A cast-iron handwheel sits on the hexagonal drive of a valve's brass stem nut, and something must keep its rough hub off the brass ring below. The drive is 32 mm across flats, with corners trimmed to 35.7 mm, and rises 19.7 mm from the ring's top face to the shoulder where the wheel's nut stops. The wheel's hub takes 18 mm of that. The ring is 47 mm across, and 6.3 mm below its top is the end of a 54 mm fixed hub with a greased joint that water should be kept off. The load is only the wheel's weight and the push of a hand. The place is hosed down. We use 1,500 a year.

Only 1.7 mm of height is free, so this is a sheet part: 304, 1.2 mm thick, laser cut and tumbled. It leaves 0.5 mm of play for the wheel's hub.

The hole is a hexagon, 32.6 mm across flats. It slips over the drive with 0.3 mm a side and turns with it, so the washer doesn't grind on the brass ring below or the iron hub above. A round hole would let it spin.

At 57 mm across, it overhangs the fixed hub by 1.5 mm all round and sheds water from above outside the greased joint. A hose aimed from the side still reaches the joint through the 6.3 mm gap under the washer, so grease it afresh after hosing.

CAD program (FreeCAD, mm):

```python
"""Wheel washer."""

import math

import FreeCAD as App
import Part
from FreeCAD import Vector

DRIVE_AF = 32
WASHER_D, WASHER_T = 57, 1.2
WASHER_PLAY = 0.3  # its hole is a hexagon, and it lies on the brass ring

hex_r = (DRIVE_AF / 2 + WASHER_PLAY) / math.cos(math.radians(30))
hex_points = [
    Vector(hex_r * math.cos(math.radians(a)), hex_r * math.sin(math.radians(a)), 0)
    for a in range(30, 390, 60)
]

hexagon = Part.Face(Part.makePolygon(hex_points + hex_points[:1]))
washer = Part.makeCylinder(WASHER_D / 2, WASHER_T).cut(
    hexagon.extrude(Vector(0, 0, WASHER_T))
)

result = washer
Part.show(result)
```
